Setting: the boiler of an oil diffusion pump, with oil boiling about 19 mm deep. All heights are above the boiler floor.

- Job: stop droplets while vapour rises past, and guide a tube into place during blind assembly.
- It stands on the floor between fins, 124 mm across and 8 mm high, and a sheet ring 143.4 mm inside. Oil must flow inward through it.
- A 28 mm vapour tube comes down on the axis from above and ends at 38 mm.
- A second tube, 35 mm outside and 32 mm inside, is welded underneath, round the first. It reaches from 1 to 42 mm.
- Room above: free up to 60 mm, inside 132 mm diameter.
- Vacuum, 240 °C.
- 300 a year.

A lid on its own skirt does the job without fasteners. It is spun from 1 mm stainless 304, which bears the hot oil, and its holes are cut afterwards.

The skirt is 127 mm inside, so it drops round the fins with 1.5 mm to spare on each side. Six 6 mm holes, centred 4.5 mm above the floor, let oil through well below its surface.

The roof lies 46 mm up, some 27 mm above the oil. Vapour passes through twelve 16 mm holes on a 36 mm radius, about 24 cm² in all. They fit within the flat of the roof, with 2.6 mm of metal between neighbours.

In the middle the roof dips by 4 mm into a funnel with a 29 mm hole. The funnel catches the 28 mm tube, which cannot be seen during assembly, and leaves it 0.5 mm of play a side. The second tube is welded underneath, at 42 mm, where the funnel's lower lip begins to rise.

The part in OpenSCAD (millimetres):

```openscad
// Splash baffle, drawn upside down: z = 0 is the underside of the roof, and the boiler floor is at z = 46.
// FLOOR_Z and SPLASH_Z are heights in the whole pump, counted from 66 mm below the boiler floor.

$fn = 96;

FLOOR_Z = 66;
JET_T = 1;
JET_CORNER = 3;
SPLASH_Z = 112;
SPLASH = [[14.5, 4], [16.5, 4], [21.5, 0], [47, 0], [63.5, 18], [63.5, SPLASH_Z - FLOOR_Z]];  // a funnel leads the centre tube in
SPLASH_HOLES = [12, 16];  // count, diameter
SPLASH_HOLE_R = 36;
OIL_HOLES = [6, 6];
OIL_HOLE_UP = 4.5;
ARC_STEPS = 5;
eps = 0.5;

function heading(a, b) = atan2(b.y - a.y, b.x - a.x);
function along(h) = [cos(h), sin(h)];
function left(h) = [-sin(h), cos(h)];

// Arc that rounds corner b between a and c, moved to the right by shift.
function corner_arc(a, b, c, corner, shift) =
    let (
        h0 = heading(a, b),
        turn = heading(b, c) - h0,
        side = sign(turn),
        centre = b - corner * tan(abs(turn) / 2) * along(h0) + side * corner * left(h0)
    )
    [for (k = [0 : ARC_STEPS])
        centre - (side * corner + shift) * left(h0 + turn * k / ARC_STEPS)];

// Profile with round corners, moved to the right by shift.
function rounded_line(p, corner, shift) =
    let (n = len(p))
    concat(
        [p[0] - shift * left(heading(p[0], p[1]))],
        [for (i = [1 : n - 2]) each corner_arc(p[i - 1], p[i], p[i + 1], corner, shift)],
        [p[n - 1] - shift * left(heading(p[n - 2], p[n - 1]))]
    );

function reversed(p) = [for (i = [len(p) - 1 : -1 : 0]) p[i]];

// Sheet of even thickness on the right of a profile with round corners.
module sheet_section(profile, thickness, corner) {
    polygon(concat(
        rounded_line(profile, corner, thickness),
        reversed(rounded_line(profile, corner, 0))
    ));
}

// Places children at even bearings, with their z outward.
module ring_of(count, r, z) {
    for (k = [0 : count - 1])
        rotate([0, 0, 90 + 360 * k / count])
            translate([r, 0, z])
                rotate([0, 90, 0])
                    children();
}

r = SPLASH[len(SPLASH) - 1].x;
foot = SPLASH[len(SPLASH) - 1].y;

difference() {
    rotate_extrude($fn = 144)
        sheet_section(SPLASH, JET_T, JET_CORNER);

    for (k = [0 : SPLASH_HOLES[0] - 1])
        rotate([0, 0, 360 * k / SPLASH_HOLES[0]])
            translate([SPLASH_HOLE_R, 0, -JET_T - eps])
                cylinder(d = SPLASH_HOLES[1], h = JET_T + 2 * eps);

    ring_of(OIL_HOLES[0], r, foot - OIL_HOLE_UP)
        cylinder(d = OIL_HOLES[1], h = 4 * JET_T, center = true);
}
```
